This plate closes the connector box at the rear of a robot's base and carries every plug that enters the arm. Positions are (across from the centreline, up from the base's underside), in mm.

- Box: flat face 176 wide, 150 high; opening ±70 across, 14 to 137 up; M5 threads at (±20, 8), (±79, 72), (±79, 141).
- Power socket at (0, 36): opening 112 × 35, four M4 screws at ±65, ±16 from its centre.
- Signal socket at (-22, 108): opening 65 × 35, four M4 screws at ±41.5, ±16.
- Three M14 round fittings at (58, 124), (58, 102), (58, 80), each with a 17 mm nut.
- Battery tray inside, on two M3 screws at (±22, 75).
- M4 earth screw at (35, 128), needing a conducting surface.
- Fitters pull the plugs by hand. Dusty hall, drips.
- 1,200 a year.

Nearly everything here is a hole in a flat sheet, so the plate is laser-cut from S235 and then tapped. Zinc plating keeps rust off and still conducts at the earth screw, which paint would not.

The thickness comes from the threads. The socket and earth screws are M4, and 4 mm of steel gives them 4 / 0.7 = 5.7 turns, so these screws need no loose nuts behind the plate. It is also stiff enough for plugs pulled by hand.

The outline is 172 × 147 mm. It overlaps the box's opening by 16 mm at the sides and at least 11 mm above and below, which leaves a land for gasket and screws. A band of 37 mm is left between the two large openings. The round fittings get 14.2 mm holes, 22 mm apart, so their nuts can turn.

The part in build123d (millimetres):

```python
"""Connector plate."""

import math
from build123d import *

CENTRE = [(0, 0)]


def polar(r, angle, at=(0, 0)):
    return at[0] + r * math.cos(math.radians(angle)), at[1] + r * math.sin(math.radians(angle))


def four(u, v, at=(0, 0)):
    return [(at[0] + a * u, at[1] + b * v) for a, b in ((1, 1), (-1, 1), (-1, -1), (1, -1))]


def corners(*points):
    """An outline is the circles (u, v, radius) that it wraps anticlockwise; here from its corners and their radii."""
    out = []
    for before, (u, v, r), after in zip(points[-1:] + points[:-1], points, points[1:] + points[:1]):
        come, go = math.atan2(v - before[1], u - before[0]), math.atan2(after[1] - v, after[0] - u)
        turn = (go - come + math.pi) % math.tau - math.pi
        r = math.copysign(r, turn)
        out.append((*polar(r / math.cos(turn / 2), math.degrees(come + turn / 2) + 90, (u, v)), r))
    return out


def oblong(u0, u1, v0, v1, r):
    return corners((u0, v0, r), (u1, v0, r), (u1, v1, r), (u0, v1, r))


def grown(outline, by):
    return [(u, v, r + by) for u, v, r in outline]


CLEAR = {3: 3.4, 4: 4.5, 5: 5.5, 6: 6.6, 8: 9, 10: 11, 12: 13.5, 16: 18}
PORT = 14
PANEL, PANEL_THICK = oblong(-86, 86, 1, 148, 6), 4
PANEL_SCREWS = [(side * y, z) for side in (1, -1) for y, z in ((20, 8), (79, 72), (79, 141))]
SIGNAL, POWER = 83, 130  # rectangular connectors of sizes 10 B and 24 B, by the distance of their screws
SOCKETS_AT, SOCKET_SCREWS = {SIGNAL: (-22, 108), POWER: (0, 36)}, {size: four(size / 2, 16) for size in (SIGNAL, POWER)}
USER_AT, AIR_AT, EARTH_AT = (58, 124), [(58, 102), (58, 80)], (35, 128)
TRAY_AT = (0, 61)
TRAY_HOLES = [(-22, 14), (22, 14)]
TRAY_SCREWS = [(TRAY_AT[0] + side, TRAY_AT[1] + up) for side, up in TRAY_HOLES]
WAY = {"X": Vector(1, 0, 0), "Y": Vector(0, 1, 0), "Z": Vector(0, 0, 1)}
CUT = Mode.SUBTRACT


def across(axis, level):
    return {"X": Plane.YZ.offset(level), "Y": Plane.XZ.offset(-level), "Z": Plane.XY.offset(level)}[axis]


def tangents(outline):
    """For each circle of an outline: where the outline meets it, the middle of its arc, and where it leaves."""
    pairs = zip(outline, outline[1:] + outline[:1])
    normals = [math.degrees(math.atan2(b[1] - a[1], b[0] - a[0]) - math.acos((a[2] - b[2]) / math.dist(a[:2], b[:2]))) for a, b in pairs]
    arcs = []
    for (u, v, r), come, go in zip(outline, normals[-1:] + normals[:-1], normals):
        turn = (go - come) % 360 if r > 0 else -((come - go) % 360)
        arcs.append([polar(r, come + turn * part, (u, v)) for part in (0, 0.5, 1)])
    return arcs


def sketch_of(plane, outline):
    with BuildSketch(plane) as sketch:
        if len(outline) == 1:
            with Locations(outline[0][:2]):
                Circle(outline[0][2])
        else:
            arcs = tangents(outline)
            with BuildLine():
                for arc, following in zip(arcs, arcs[1:] + arcs[:1]):
                    ThreePointArc(*arc)
                    Line(arc[2], following[0])
            make_face()
    return sketch.sketch


def slab(axis, outline, start, end, draft=0, edge=0, mode=Mode.ADD, tilt=0):
    """An outline drawn from start to end; it narrows by the draft, and its far edge is rounded."""
    with BuildPart() as piece:
        first = sketch_of(across(axis, start), outline)
        if draft:
            loft([first, sketch_of(across(axis, end), grown(outline, -abs(end - start) * math.tan(math.radians(draft))))], ruled=True)
        else:
            extrude(first, end - start, dir=WAY[axis])
        if edge:
            fillet(piece.faces().sort_by(Axis((0, 0, 0), WAY[axis] * (end - start)))[-1].edges(), edge)
    return add(piece.part, rotation=(0, tilt, 0), mode=mode)


def rod(axis, d, start, end, at=CENTRE, mode=Mode.ADD):
    with BuildSketch(across(axis, start)) as sketch:
        with Locations(*at):
            Circle(d / 2)
    extrude(sketch.sketch, end - start, dir=WAY[axis], mode=mode)


with BuildPart() as plate:
    slab("Z", PANEL, 0, PANEL_THICK)
    for size, (y, z) in SOCKETS_AT.items():
        slab("Z", oblong(y - size / 2 + 9, y + size / 2 - 9, z - 17.5, z + 17.5, 3), 0, PANEL_THICK, mode=CUT)
        rod("Z", 4, 0, PANEL_THICK, [(y + u, z + v) for u, v in SOCKET_SCREWS[size]], CUT)
    rod("Z", CLEAR[5], 0, PANEL_THICK, PANEL_SCREWS, CUT)
    rod("Z", PORT + 0.2, 0, PANEL_THICK, [USER_AT, *AIR_AT], CUT)
    rod("Z", CLEAR[3], 0, PANEL_THICK, TRAY_SCREWS, CUT)
    rod("Z", 4, 0, PANEL_THICK, [EARTH_AT], CUT)

result = plate.part
```
